The rim of a steam steriliser's chamber, on which the lid seals. Datum: the vessel's axis and the shell's top edge.

- Shell below: 400 mm bore, 2.5 mm wall, welded on.
- Lid gasket: seals at a height of 34 mm. Its 2 mm bead presses at 213 mm radius, and its soft lip reaches in to 203 mm.
- Eight swing bolts on a 476 mm circle. Their forks, and two hinge plates, are welded on at 223 mm radius, from the datum to 30 mm above it.
- Cabinet deck: 2 mm below the datum, with a 438 mm hole. A sponge strip, 6 × 3 mm, surrounds the hole and must be pressed down.
- Water test at 2.86 bar: 41 kN of thrust plus 6 kN of gasket force on the bolts.
- 134 °C, descaling; baskets pass through.
- 1,500 a year.

The bolts pull 37 mm outside the shell's wall, so they try to roll the ring inside out. In the water test that is 47 kN × 37 mm / 2π = 277 N m round the ring. The section, 23 mm wide and 34 mm high with its land, has a modulus of about 4,100 mm³. That gives 67 MPa without help from the shell, about a third of the yield of 304.

The gasket runs on a raised land, flat from 200.5 to 218 mm radius. The bead has 4 mm of it to spare outside, and the lip lands 2.5 mm from the inner edge. The forks end level with the shoulder, so the land stands 4 mm above their welds. The bore's upper edge is broken 0.5 mm where baskets pass.

At 446 mm across, the ring covers the deck's hole by 4 mm a side and presses the sponge to 2 mm.

Cut from a solid disc it would need 42 kg of steel for an 8 kg ring. So bar is rolled to a hoop, butt-welded and turned all over, which trues the sealing face.

CAD program (OpenSCAD, mm):

```openscad
// Vessel ring.

$fn = 360;

BORE_R = 200;
RING_R = 223;
RING_H = 30;
LAND_R = 219;
LAND_H = 4;
RING = [
    [BORE_R, 0],
    [RING_R, 0],
    [RING_R, RING_H - 1],
    [RING_R - 1, RING_H],
    [LAND_R, RING_H],
    [LAND_R, RING_H + LAND_H - 1],
    [LAND_R - 1, RING_H + LAND_H],
    [BORE_R + 0.5, RING_H + LAND_H],
    [BORE_R, RING_H + LAND_H - 0.5]
];

rotate_extrude()
    polygon(RING);
```
